Job: turn a disc that carries a water-jet mast, and clamp the inner ring of its bearing. Datum: slew axis and the disc's seat, heights upward.

The disc has a pilot of 285.95, 2 high, and twelve M6 threads at radius 152, 28.5° apart and centred on 100°. The bearing's inner ring, 320 in bore, lies flush with the seat; grip 4.5 of it. Up to height 3 a fixed housing edge stands at radius 168.5. The driving gear has 17 teeth of module 2.5, centred at 191.25, from 3.5 to 15.5 high. A lip seal presses on your top face at 14, between radii 161 and 164.5.

Inside the seal, at radius 153, lies a stop dog: 11.8 wide, 6 deep below your top face, round-ended, its end centres 4° from its middle. It must slide 12° either way from −80° and push with 2140 N. Water must drain from it. Torque 234 Nm, 327 at stall. Ten a year.

The centre distance fixes the teeth: 2 × 191.25 / 2.5 − 17 = 136. At stall they carry 327 / 0.17 = 1920 N. Over a face of 10, with a form factor of 0.45, that is about 170 MPa at the root. 7075-T6 leaves a factor of nearly three and keeps the ring light.

The blank is laser-cut, milled on both sides and hobbed. The teeth start at height 4, above the housing's edge. Below them a flange of 329 grips 4.5 of the bearing and clears the edge by 4. It is smaller than the tooth roots, so the hob runs out freely.

The bore of 286 fits the pilot. The screw heads sink 6.5 into the top face, inside the lip's track, and so nothing rubs.

The dog's groove is 12 wide and 6 deep, with its ends centred 16° from the middle. The twelve screws leave a gap there. A notch opens it into the bore, where water runs out.

CAD program (CadQuery, mm):

```python
"""Ring gear. Its axis is z, and the disc's seat lies at z = 26."""

import math
import cadquery as cq


def polar(radius, angle, z=0):
    return cq.Vector(radius * math.cos(math.radians(angle)), radius * math.sin(math.radians(angle)), z)


LEAD_IN = 0.5
CLEAR = {3: 3.4, 4: 4.5, 5: 5.5, 6: 6.6, 8: 9, 10: 11, 16: 17.5}
CBORE_D = 11
SLEW_RANGE = 185
RACE_ID = 320
RACE_W = 13
RACE_Z = 13
RACE_LAND = 4.5
RACE_TOP = RACE_Z + RACE_W
DOG_R = 153
DOG_GROOVE_W = 12
DOG_FLOOR = 34
DOG_DRAIN = 6
STRIKER_ANGLE, STRIKER_ARC, DOG_ARC = 100, 3, 4
DOG_ANGLE, DOG_SWING = STRIKER_ANGLE - 180, SLEW_RANGE - 180 + STRIKER_ARC + DOG_ARC
SLEW_MODULE = 2.5
RING_TEETH = 136
SLEW_BACKLASH = 0.15
GEAR_ID, GEAR_Z, GEAR_TOP, GEAR_CBORE = 286, 30, 40, 6.5
GEAR_SCREWS = [polar(152, DOG_ANGLE + 180 + 28.5 * (k - 5.5)) for k in range(12)]  # they leave room for the dog's groove


def involute(base, r):
    """Degrees by which an involute has turned at radius r."""
    pressure = math.acos(min(base / r, 1))
    return math.degrees(math.tan(pressure) - pressure)


def gear_outline(module, teeth, backlash, z, shift=0):
    """Involute teeth of 20 degrees, with one on +x."""
    pitch, pressure = module * teeth / 2, math.radians(20)
    base, tip, root = pitch * math.cos(pressure), pitch + (1 + shift) * module, pitch - (1.25 - shift) * module
    start, thickness = max(base, root), module * (math.pi / 2 + 2 * shift * math.tan(pressure)) - backlash

    def at(r, side, k):
        half = math.degrees(thickness / 2 / pitch) + involute(base, pitch) - involute(base, r)
        return polar(r, 360 * k / teeth + side * half, z)

    arc, line = cq.Edge.makeThreePointArc, cq.Edge.makeLine
    edges = []
    for k in range(teeth):
        if root < base:
            edges.append(line(at(root, -1, k), at(start, -1, k)))
        edges.append(arc(at(start, -1, k), at((start + tip) / 2, -1, k), at(tip, -1, k)))
        edges.append(arc(at(tip, -1, k), at(tip, 0, k), at(tip, 1, k)))
        edges.append(arc(at(tip, 1, k), at((start + tip) / 2, 1, k), at(start, 1, k)))
        if root < base:
            edges.append(line(at(start, 1, k), at(root, 1, k)))
        edges.append(arc(at(root, 1, k), at(root, 0, k + 0.5), at(root, -1, k + 1)))
    return cq.Wire.assembleEdges(edges)


def dog_track(middle, arc, width, depth):
    inner, outer = DOG_R - width / 2, DOG_R + width / 2
    first, last = middle - arc, middle + arc
    first_end = polar(DOG_R, first) + polar(width / 2, first - 90)
    last_end = polar(DOG_R, last) + polar(width / 2, last + 90)

    def xy(p):
        return (p.x, p.y)

    return (
        cq.Workplane("XY", origin=(0, 0, DOG_FLOOR))
        .moveTo(*xy(polar(outer, first)))
        .threePointArc(xy(polar(outer, middle)), xy(polar(outer, last)))
        .threePointArc(xy(last_end), xy(polar(inner, last)))
        .threePointArc(xy(polar(inner, middle)), xy(polar(inner, first)))
        .threePointArc(xy(first_end), xy(polar(outer, first)))
        .close()
        .extrude(depth)
    )


def dog_groove(depth):
    """With the notch that drains it into the ring gear's bore."""
    mouth = polar(GEAR_ID / 2, DOG_ANGLE)
    notch = (
        cq.Workplane("XY", origin=(0, 0, DOG_FLOOR))
        .center(mouth.x, mouth.y)
        .slot2D(DOG_GROOVE_W + DOG_DRAIN, DOG_DRAIN, DOG_ANGLE)
        .extrude(depth)
    )
    return dog_track(DOG_ANGLE, DOG_SWING + DOG_ARC, DOG_GROOVE_W, depth).union(notch)


ring = (
    cq.Workplane("XY")
    .add(gear_outline(SLEW_MODULE, RING_TEETH, SLEW_BACKLASH, GEAR_Z))
    .toPending()
    .extrude(GEAR_TOP - GEAR_Z)
)
land = cq.Workplane("XY", origin=(0, 0, RACE_TOP)).circle(RACE_ID / 2 + RACE_LAND).extrude(GEAR_Z - RACE_TOP)
bore = cq.Workplane("XY", origin=(0, 0, RACE_TOP)).circle(GEAR_ID / 2).extrude(GEAR_TOP - RACE_TOP)

# A fitting bore with its lead-in.
ring = ring.union(land).cut(bore)
ring = ring.faces("<Z").edges(cq.selectors.RadiusNthSelector(0)).chamfer(LEAD_IN)

ring = (
    ring.copyWorkplane(cq.Workplane("XY", origin=(0, 0, GEAR_TOP)))
    .pushPoints([(p.x, p.y) for p in GEAR_SCREWS])
    .cboreHole(CLEAR[6], CBORE_D, GEAR_CBORE)
)

result = ring.cut(dog_groove(GEAR_TOP - DOG_FLOOR))
```
